Two decks of a quadcopter frame, each 3 mm thick, clamp upright arm plates that are 17.0 mm deep. At the nose and at the tail a post stands between the decks and takes one M3 x 8 countersunk screw from each side. The screws must pull the decks tight on the arms before the post stops them.

With the post's axis as datum, the nearest arm faces pass 5.2 mm away. At the tail, the front wall of the plastic tail cover stands closer, 4.0 mm away. A tightened screw pulls with up to 1,500 N. The frame vibrates at up to 500 Hz and lands hard. Supply 3,000 a year.

The length does the real work. At 16.9 mm the post is 0.1 mm shorter than the arms, so the screws first nip the arms and then bear on the post.

I turn it from 6061-T6 bar and anodise it. A diameter of 6.5 mm leaves almost 2 mm to the arm faces and 0.75 mm to the tail cover, so the post should not grow thicker. Inside the 0.3 mm end chamfer and round the thread, about 20 mm² of end face remains; 1,500 N on that is 74 MPa, well under the alloy's yield of about 275.

An M3 x 8 screw reaches 5 mm past the deck, so each end is tapped 7 mm deep. The 2.5 mm core hole runs right through, which saves a little mass and lets chips and anodising fluid out.

CAD program (CadQuery, mm):

```python
"""Node post."""

import cadquery as cq

NODE_GAP = 17
M3_CORE = 2.5
NODE_POST_D = 6.5
POST_THREAD = 7
POST_CHAMFER = 0.3
NODE_NIP = 0.1  # the node posts are shorter than the arms are deep, so that their screws clamp the decks on the arms
NODE_POST_L = NODE_GAP - NODE_NIP


def tapped_ends(body):
    """A core hole right through, tapped M3 from each end."""
    return (
        body.faces(">Z").workplane().hole(M3_CORE)
        .faces(">Z").workplane().hole(3, POST_THREAD)
        .faces("<Z").workplane().hole(3, POST_THREAD)
    )


d = NODE_POST_D
length = NODE_POST_L

post = cq.Workplane("XY").circle(d / 2).extrude(length).edges("%CIRCLE").chamfer(POST_CHAMFER)
post = tapped_ends(post)

result = post
```
